In this servo a spring presses the steering arm down onto a hub, and the arm climbs out of its seat when a wheel is knocked. You design the hub. Zero is its underside on the output axis; z up, mm.

Output below: 4.8/4.3, 20-tooth spline, 3.5 long from z=0; under the hub the housing ends at z=−0.1, but beside it a fixed boss, 2.2 across and 5.85 from the axis, rises to z=0.6. A 2.0 screw passes through into the output and clamps everything.

Arm: bore 6.6 at its foot; it slides up 1.95 and turns 30° either way. Two V teeth, at +y and −y, point down to z=0.6 with helical flanks rising 3.7 mm per radian; at z=0.5 their flanks would lie 6° either side of the middle. The arm's pocket round the hub is 8.5 across, its roof at z=3.4.

Cap: rests on the hub at z=7.5; its pilot is 3.5 across and 0.8 long.

The spring pushes with 14.6 to 24.2 N; torque reaches 0.12 N m. Greased. 30,000 a year.

The hub is a cam ring with a post. The ring is 8.2 mm across and has two notches cut to the arm's helices, from a floor at z=0.5 to crests at 3.3. Matching flanks seat the arm without slack and bear over their full width as it climbs. At 0.12 N m they share 120 / 3.7 = 32 N.

The 6.4 mm post guides the arm and tapers slightly for draft. Where the notches cut in, only 0.75 mm of it surrounds the spline socket. PA6-GF30 is chosen for that wall and for flanks that must keep their shape under constant spring load.

Above the socket a 1.2 mm web rests on the end of the spline, so the screw clamps solid material. Over it a 3.6 mm bore takes the cap's pilot. The part draws straight from a two-part mould. Its gate lies in a dimple 0.3 mm deep underneath, so the stub cannot rub on the housing.

The model, in build123d:

```python
"""Saver hub. Its origin is on the output axis at its underside; the constants named _Z are heights above the servo case's underside, 27 mm lower."""

import math
from build123d import *

CASE_H = 25.9
DRAFT = 0.5
BOSS_H = 1.0
DIMPLE_D, DIMPLE_L = 1.0, 0.3  # the gate's pip stays inside it, clear of the running face
HUB_GATE_X = 3.3
SPLINE_D, SPLINE_ROOT_D, SPLINE_TEETH, SPLINE_L, SPLINE_PLAY = 4.8, 4.3, 20, 3.5, 0.04
HUB_Z, HUB_D = CASE_H + BOSS_H + 0.1, 8.2
POST_D = 6.4
POST_TOP_Z = 34.5
POST_BORE_D = 3.6
CAM_ROOT_Z, CAM_ROOT_ANGLE, CAM_GAP = 27.5, 6, 0.1  # a notch's floor, half its width there, and the room under the tooth
CAM_LEAD, CAM_CREST_Z = 3.7, 30.3  # helical flanks, mm a radian: 45 degrees at mid radius, from the floor to the crest
ARM_RING_D = 10.6
SAVER_CLEAR_D = 2.2
BASE = (Align.CENTER, Align.CENTER, Align.MIN)
SLOPE = math.tan(math.radians(DRAFT))


def polar(radius, angle):
    return radius * math.cos(math.radians(angle)), radius * math.sin(math.radians(angle))


def level(z):
    return Plane.XY.offset(z)


def drafted_pins(points, diameter, z_tip, z_root):
    """Round bosses or core pins, of this diameter at the tip, that widen toward the root."""
    root = diameter + 2 * SLOPE * abs(z_root - z_tip)
    low, high = (diameter, root) if z_tip < z_root else (root, diameter)
    with BuildPart() as pins:
        with Locations(*[(x, y, min(z_tip, z_root)) for x, y in points]):
            Cone(low / 2, high / 2, abs(z_root - z_tip), align=BASE)
    return pins.part


def sector(z, inner, outer, middle, half_angle):
    """Part of a ring about the Z axis."""
    angles = (middle - half_angle, middle, middle + half_angle)
    with BuildSketch(level(z)) as sketch:
        with BuildLine():
            ThreePointArc(*[polar(outer, angle) for angle in angles])
            Line(polar(outer, angles[-1]), polar(inner, angles[-1]))
            ThreePointArc(*[polar(inner, angle) for angle in angles[::-1]])
            Line(polar(inner, angles[0]), polar(outer, angles[0]))
        make_face()
    return sketch.sketch


def cam_teeth(z_tip, origin_z):
    """The saver's two V teeth, or their notches. Each flank is a helix, so it bears on its whole width at any turn."""
    heights = [z_tip + (CAM_CREST_Z + 2 * CAM_GAP - z_tip) * k / 6 for k in range(7)]
    with BuildPart() as teeth:
        for middle in (-90, 90):
            loft([sector(z - origin_z, POST_D / 2 - 0.3, ARM_RING_D / 2, middle, CAM_ROOT_ANGLE + math.degrees((z - CAM_ROOT_Z) / CAM_LEAD)) for z in heights])
    return teeth.part


def gate_dimple(x):
    with BuildPart() as dimple:
        with Locations((x, 0, 0)):
            Cone(DIMPLE_D / 2 + 0.05, DIMPLE_D / 2, DIMPLE_L, align=BASE)
    return dimple.part


def spline_outline(z, play=0.0):
    step = 360 / SPLINE_TEETH
    tooth = [(SPLINE_ROOT_D, -0.4), (SPLINE_D, -0.1), (SPLINE_D, 0.1), (SPLINE_ROOT_D, 0.4)]
    with BuildSketch(level(z)) as sketch:
        Polygon(*[polar((d + play) / 2, (k + part) * step) for k in range(SPLINE_TEETH) for d, part in tooth], align=None)
    return sketch.sketch


top = POST_TOP_Z - HUB_Z
with BuildPart() as hub:
    Cylinder(HUB_D / 2, CAM_CREST_Z - HUB_Z, align=BASE)
    add(cam_teeth(CAM_ROOT_Z, HUB_Z), mode=Mode.SUBTRACT)
    add(drafted_pins([(0, 0)], POST_D - 2 * SLOPE * top, top, 0))
    chamfer(hub.edges().group_by(Axis.Z)[-1], 0.3)
    extrude(spline_outline(0, SPLINE_PLAY), amount=SPLINE_L, mode=Mode.SUBTRACT)
    Cone(SPLINE_D / 2 + 0.1, SPLINE_D / 2 - 0.3, 0.4, align=BASE, mode=Mode.SUBTRACT)
    with Locations((0, 0, top)):
        CounterBoreHole(SAVER_CLEAR_D / 2, POST_BORE_D / 2, top - SPLINE_L - 1.2)
    add(gate_dimple(HUB_GATE_X), mode=Mode.SUBTRACT)

result = hub.part
```
